This shaft carries a servo motor's rotor and drives the machine. Datum: the flange face, plus toward the output.

- Output: 24 j6 to +50, with a keyway for an 8 × 7 key, 42 long, and an M6 end thread.
- Front bearing 25 × 52 × 15, rear face at -25.3. Rear bearing 20 × 47 × 14, front face at -119.
- Rotor sheets and two balance rings, bore 27, pressed on from -43.5 to -106.5. A 5.9 wide tongue in each sheet reaches in to a radius of 11.7.
- Resolver rotor, bore 9.52, from -137.1 to -153.1, with a 3 × 3 × 10 key in line with the tongues and a 4 mm high M8 × 1 nut behind.
- Loads: 7.05 Nm, 700 N of belt pull at +25, 350 N of thrust inward; 6,000 rpm.
- 5,000 a year.

Every piece slides on from one end or the other, so the shaft falls in steps from a 31 mm collar. Front bearing and front balance ring butt against its two faces.

The belt pull bends it with 700 × 0.0428 = 30 Nm at the front bearing, about 20 MPa at 25 mm. C45 is ample, and turns and grinds well. It is turned from bar between chuck and centre, and its seats are ground.

Bearing seats are 0.01 mm over size for a press fit. The core seat is 27.05 mm and knurled, to grip 63 mm of sheets and rings. Behind it the shaft drops to 26 mm, which forms the rear bearing's shoulder.

Three keyways lie on one line, so they are milled in one position and clock output, magnets and resolver together. The sheets' keyway is 6 mm wide and runs out at the rear shoulder, so packs can be threaded on. A 6.6 mm relief lets the M8 thread run out before the resolver's seat.

The model, in OpenSCAD:

```openscad
// Shaft.

$fn = 96;
eps = 0.01;

FRONT_L = 38.5;
FRONT_RING_L = 9;
SHEET = 0.5;
SHEETS = 110;  // a sheet more or less brings the stack within 0.25 of its length
STACK_L = SHEETS * SHEET;
REAR_RING_L = 21.5;
STACK_FRONT = -FRONT_L - FRONT_RING_L;
STACK_REAR = STACK_FRONT - STACK_L;
REAR_FRONT = STACK_REAR - REAR_RING_L;
SHAFT_D = 24;
SHAFT_L = 50;
// the middles of 8 P9 and 4 +0.2; its 8 x 7 key is supplied loose
KEYWAY_W = 7.97;
KEYWAY_DEPTH = 4.1;
KEYWAY_L = 42;
END_THREAD = 6;
END_THREAD_DEPTH = 17;
END_CENTRE_D = 12.5;
LEAD_IN = 0.5;
FRONT_BORE = 25;
FRONT_W = 15;
SEAL_SEAT = 8;
CIRCLIP_T = 2;
SHIM_T = 0.3;
FRONT_SEAT = -SEAL_SEAT - CIRCLIP_T - SHIM_T - FRONT_W;
REAR_BORE = 20;
REAR_W = 14;
SLIDE_PLAY = 0.02;
REAR_HUB_OUT = 5;
REAR_SEAT = REAR_FRONT + REAR_HUB_OUT;
RESOLVER_HUB_AT = 28.9;
RESOLVER_L = 16;
RESOLVER_BORE = 9.52;
RESOLVER_PROUD = 0.2;  // the resolver's stator stands this far out of its seat in the motor's housing
RESOLVER_REAR = REAR_FRONT - RESOLVER_HUB_AT - RESOLVER_PROUD;
KEY_W = 3;
KEY_L = 10;
KEY_DEPTH = 1.8;
KEY_SEAT_W = 2.98;  // within 3 N9
KEY_AT = RESOLVER_REAR + RESOLVER_L / 2 + 1;
KEY_FLOOR = (RESOLVER_BORE - SLIDE_PLAY) / 2 - KEY_DEPTH;
NUT_THREAD = 8;
NUT_H = 4;
CORE_BORE = 27;
// in each sheet's bore; it runs in a keyway of the shaft
TONGUE_W = 5.9;
TONGUE_AT = 11.7;
TONGUE_PLAY = 0.1;
BALANCE_T = 4;
SEAT_TIGHT = 0.01;
CORE_TIGHT = 0.05;
COLLAR_D = 31;
BACK_D = 26;
NECK_D = 14;
CORE_FRONT = STACK_FRONT + BALANCE_T;
CORE_REAR = STACK_REAR - BALANCE_T - 1.5;
CORE_WAY_W = TONGUE_W + TONGUE_PLAY;
CORE_WAY_FLOOR = TONGUE_AT - 2 * TONGUE_PLAY;
CORE_WAY_ENDS = [STACK_FRONT, REAR_SEAT];  // it runs out through the rear bearing's shoulder
RELIEF_D = 6.6;
RELIEF_W = 2;
TAIL = RESOLVER_REAR - NUT_H - 2;
TAIL_CENTRE_D = 3;
PITCH = 1;      // M6
TAP_DRILL = 5;  // M6

// Diameter and rear end of each step, from the tip backward.
shaft_steps = [
    [SHAFT_D, LEAD_IN],
    [FRONT_BORE + SEAT_TIGHT, FRONT_SEAT],
    [COLLAR_D, CORE_FRONT],
    [CORE_BORE + CORE_TIGHT, CORE_REAR],
    [BACK_D, REAR_SEAT],
    [REAR_BORE + SEAT_TIGHT, REAR_SEAT - REAR_W - 1],
    [NECK_D, RESOLVER_REAR + RESOLVER_L],
    [RESOLVER_BORE - SLIDE_PLAY, RESOLVER_REAR + RELIEF_W],
    [RELIEF_D, RESOLVER_REAR],
    [NUT_THREAD, TAIL]
];

// A drilled and tapped hole from z = 0 down, with the drill's point.
module tapped_hole(thread, depth) {
    drill_depth = depth + 2 * PITCH;
    rotate_extrude()
        polygon([
            [0, 0],
            [thread / 2, 0],
            [thread / 2, -depth],
            [TAP_DRILL / 2, -depth],
            [TAP_DRILL / 2, -drill_depth],
            [0, -drill_depth - TAP_DRILL / 2 / tan(59)]
        ]);
}

// A 60 degree centre from z = 0 down.
module centre(d) {
    h = d / 2 / tan(30);
    translate([0, 0, -h])
        cylinder(r1 = 0, r2 = d / 2 + eps * tan(30), h = h + eps);
}

// The chamfer on a step of the shaft, toward its neighbour; a low step is all chamfer.
function lead_in(d, neighbour) =
    let (step = (d - neighbour) / 2)
    neighbour == 0 ? 0.8 : step < 0.6 ? step : min(LEAD_IN, step / 2);

// The turned outline as [radius, z], with a lead-in wherever something is pushed on.
function shaft_outline() =
    let (
        steps = concat([[0, SHAFT_L]], shaft_steps, [[0, TAIL]]),
        points = [
            for (i = [1 : len(steps) - 2])
                let (
                    r = steps[i][0] / 2,
                    start = steps[i - 1][1],
                    end = steps[i][1],
                    lead = lead_in(steps[i][0], steps[i - 1][0]),
                    trail = lead_in(steps[i][0], steps[i + 1][0])
                )
                each concat(
                    lead > 0 ? [[r - lead, start], [r, start - lead]] : [[r, start]],
                    trail > 0 ? [[r, end + trail], [r - trail, end]] : [[r, end]]
                )
        ]
    )
    [for (i = [0 : len(points) - 1])
        if (i == 0 || norm(points[i] - points[i - 1]) > 0.001) points[i]];

// A round-ended keyway on +Y, from its floor outward; front and rear are the centres of its ends.
module keyway(width, floor_y, front, rear) {
    hull()
        for (z = [front, rear])
            translate([0, floor_y, z])
                rotate([-90, 0, 0])
                    cylinder(d = width, h = SHAFT_D / 2);
}

// For the user's key, the sheets' tongues and the resolver's key.
module keyways() {
    output = (KEYWAY_L - KEYWAY_W) / 2;
    resolver = (KEY_L - KEY_W) / 2;
    keyway(KEYWAY_W, SHAFT_D / 2 - KEYWAY_DEPTH, SHAFT_L / 2 + output, SHAFT_L / 2 - output);
    keyway(CORE_WAY_W, CORE_WAY_FLOOR, CORE_WAY_ENDS[0], CORE_WAY_ENDS[1]);
    keyway(KEY_SEAT_W, KEY_FLOOR, KEY_AT + resolver, KEY_AT - resolver);
}

// the seat of the rotor core and both balance rings is knurled
difference() {
    rotate_extrude()
        polygon(concat([[0, SHAFT_L]], shaft_outline(), [[0, TAIL]]));
    translate([0, 0, SHAFT_L]) {
        tapped_hole(END_THREAD, END_THREAD_DEPTH);
        centre(END_CENTRE_D);
    }
    translate([0, 0, TAIL])
        mirror([0, 0, 1])
            centre(TAIL_CENTRE_D);
    keyways();
}
```
